Under the fixed swivel housing of a microscope's arm, this piece hangs the tilting head on the swivel's shaft and keeps fingers away from a moving stop. From the swivel's axis and the underside of the 101 mm housing, the shaft ends in a 62 mm flange 34 mm down, with a 26 mm spigot 5 mm long and four M6 threads on a 46 mm circle; a loose stop ring of 92 mm reaches 10 mm down, and a pin turning with the shaft sweeps a radius of 45 mm at 17 mm down. Below, a gear plate's foot, 62 × 16 mm, has three M5 threads in a row, 23 mm apart and 35 mm behind the axis; the load is 230 N with a tilting moment of 45 N m along that row, and 300 are needed a year.

A thick floor for the screws and a thin rim round the stop make a cup, so it is turned from 6061 bar and then drilled from both ends.

The floor is 14 mm thick because screws pass through it both ways. M6 heads sink 6.5 mm from below and hold it to the shaft; M5 heads sink 6 mm from above and hold the gear plate. The middle M5 head reaches just under the shaft's flange, so it must be flush, and the gear plate goes on before the collar is hung. The moment pulls an outer M5 screw with about 45 / 0.054 = 0.8 kN, and the weight, 35 mm in front of the screws and so 43 mm from the narrow foot's back edge, adds about 230 × 43 / (8 × 3) = 412 N.

The rim only guards, so its wall is 1.8 mm. Its inside, 94.4 mm across, clears the stop ring by 1.2 mm and the pin by 2.2 mm. It ends 1 mm under the housing, which leaves no gap for a finger. A 26 mm bore centres the collar on the spigot and lets the leads through.

The part in CadQuery (millimetres):

```python
"""Swivel collar."""

import cadquery as cq

CLEAR = {2: 2.4, 2.5: 2.9, 3: 3.4, 4: 4.5, 5: 5.5, 6: 6.6, 8: 9, 10: 11}
SINK = {3: 6.5, 4: 8, 5: 10, 6: 11, 8: 15, 10: 18}  # counterbores
TIGHT = 0.02
COLLAR_D, COLLAR_Z, COLLAR_PCD = 98, (-48, -34, -1), 46  # underside, floor, rim
GEAR_SEAT = -21
GEAR_PLATE = 15.88
GEAR_FOOT_SCREWS = (-23, 0, 23)
AXIS_5_OUT = 64

FOOT_SCREWS = [(x, GEAR_SEAT - GEAR_PLATE / 2) for x in GEAR_FOOT_SCREWS]
COLLAR_SCREWS = [(x, AXIS_5_OUT + z) for x, z in FOOT_SCREWS]


def make_swivel_collar():
    low, floor, rim = COLLAR_Z
    outer, bore, recess = COLLAR_D / 2, (26 + TIGHT) / 2, (COLLAR_D - 3.6) / 2
    edge = 0.4
    profile = [
        (bore + edge, low),
        (outer - edge, low),
        (outer, low + edge),
        (outer, rim - edge),
        (outer - edge, rim),
        (recess + edge, rim),
        (recess, rim - edge),
        (recess, floor),
        (bore + edge, floor),
        (bore, floor - edge),
        (bore, low + edge),
    ]
    collar = cq.Workplane("XZ").polyline(profile).close().revolve(360, (0, 0), (0, 1))
    collar = (
        collar.faces("<Z")
        .workplane(origin=(0, 0, low))
        .polarArray(COLLAR_PCD / 2, 45, 360, 4)
        .cboreHole(CLEAR[6], SINK[6], 6.5)
    )
    return (
        collar.copyWorkplane(cq.Workplane("XY", origin=(0, 0, floor)))
        .pushPoints(COLLAR_SCREWS)
        .cboreHole(CLEAR[5], SINK[5], 6)
    )


result = make_swivel_collar()
```
